A temperature probe's lead leaves a vacuum chamber through a hollow lift shaft filled with air, and this tube is the vacuum wall around it. Measured along its axis from the chamber-side face of an 8 mm stainless flange, it passes a 13 mm hole 3 mm long, an 18 mm recess and, from z = 8 mm, the shaft's 16 mm bore, where it may reach z = 93 mm. The probe's 6 mm pot enters from the flange end and rests at z = 49 to 77 mm, sealed by a 6 × 1.5 mm O-ring under a plastic gland at z = 64 to 77 mm, which has an M10 × 1 thread on its outer 7 mm and a 30° taper down to an 8.2 mm nose; 300 a year must hold 1 bar below 150 °C, with dichlorosilane, tungsten hexafluoride and NF3 plasma on the chamber side.

The shaft's 16 mm bore sets the outside: 15 mm leaves 0.5 mm a side. I turn both ends on ground 316L bar of that diameter, so its long outside needs no cutting. 316L also welds to the stainless flange, and the joined pair is electropolished.

A 12.9 mm spigot, 3 mm long, centres the stem in the flange, and its shoulder sets the depth. The TIG weld runs round the spigot's end on the vacuum side, so the fit behind it cannot trap chamber gas.

The 6.4 mm throat gives the pot 0.2 mm a side, and its 9 mm countersunk mouth guides the pot in. Near the tip, the O-ring sits in an 8.3 mm bore. The gap to the pot is (8.3 - 6) / 2 = 1.15 mm, which squeezes the 1.5 mm cord by 23%. A 30° cone leads the ring in and is also the gland's stop, leaving the ring 2 mm of length. The tip at z = 82 mm stands 5 mm past the gland and 11 mm short of the limit.

CAD program (build123d, mm):

```python
"""Stem."""

from build123d import *

BREAK = 0.3
SPIGOT_D = 13
SPIGOT_L = 3
SPIGOT_PLAY = 0.1
STEM_D, STEM_BORE, STEM_L = 15, 9.1, 82
STEM_THROAT, THROAT_MOUTH = 6.4, 9
SEAL_BORE = 8.3
STEM_TAP, STEM_CONE, STEM_CUP, LEAD_IN = 14, 16, 20, 30  # depths, and the cone that leads the ring in
GLAND_D = 10
BASE = (Align.CENTER, Align.CENTER, Align.MIN)
HANG = (Align.CENTER, Align.CENTER, Align.MAX)

with BuildPart() as stem:
    Cylinder((SPIGOT_D - SPIGOT_PLAY) / 2, SPIGOT_L, align=BASE)
    with Locations((0, 0, STEM_L)):
        Cylinder(STEM_D / 2, STEM_L - SPIGOT_L, align=HANG)
        chamfer(stem.edges().sort_by(Axis.Z)[-1], BREAK)
        CounterBoreHole(STEM_BORE / 2, GLAND_D / 2, STEM_TAP, STEM_CONE)
    with Locations((0, 0, STEM_L - STEM_CONE)):
        CounterSinkHole(SEAL_BORE / 2, STEM_BORE / 2, STEM_CUP - STEM_CONE, 2 * LEAD_IN)
    with Locations(-Plane.XY):
        CounterSinkHole(STEM_THROAT / 2, THROAT_MOUTH / 2, counter_sink_angle=90)

result = stem.part
```
